Seal the joint between a glass stub and a metal tip in a laboratory syringe. Liquid passes straight through the middle of the joint.

The seal lies in a round recess in the tip, 6.8 mm in diameter. Taking the recess floor as zero, the flat end of the glass comes to rest at 1.2 mm and covers the whole recess. A 2 mm passage opens in the centre of both faces, and the seal must not close over it when squeezed. Nothing else locates the seal, and it never moves once fitted.

Pressure is 1.4 bar. It touches water and ethanol, and it is steamed at 134 °C with the syringe. Allow for 6,000 a year.

A flat ring is enough, because the glass stops at a fixed height and sets the squeeze. Silicone stands the steam, water and ethanol. Hole and outline are punched from strip in one stroke, which keeps them concentric.

At 1.5 mm thick, the ring is squeezed by 0.3 mm, or 20%. Rubber keeps its volume, so it needs somewhere to go. The ring, 6 mm outside with a 3 mm hole, has 31.8 mm³ in a space of 39.8 mm³ round the passage, 80% full.

If it bulges equally both ways, the outside grows to about 6.4 mm, inside the 6.8 mm recess, and the hole closes to about 2.6 mm, clear of the 2 mm passage if the ring is laid centrally. Fully to one side, its edge would stand about 0.1 mm into the passage. A 2 mm hole would bulge into the flow. The web is 1.5 mm wide, as wide as it is thick.

The model, in FreeCAD:

```python
"""Gasket."""

import FreeCAD as App
import Part
from FreeCAD import Vector

GASKET_D = 6
GASKET_HOLE = 3  # squeezed, it stays clear of the passage if laid centrally
GASKET_T = 1.5

gasket = Part.makeCylinder(GASKET_D / 2, GASKET_T)
gasket = gasket.cut(Part.makeCylinder(GASKET_HOLE / 2, GASKET_T))

result = gasket
Part.show(result)
```
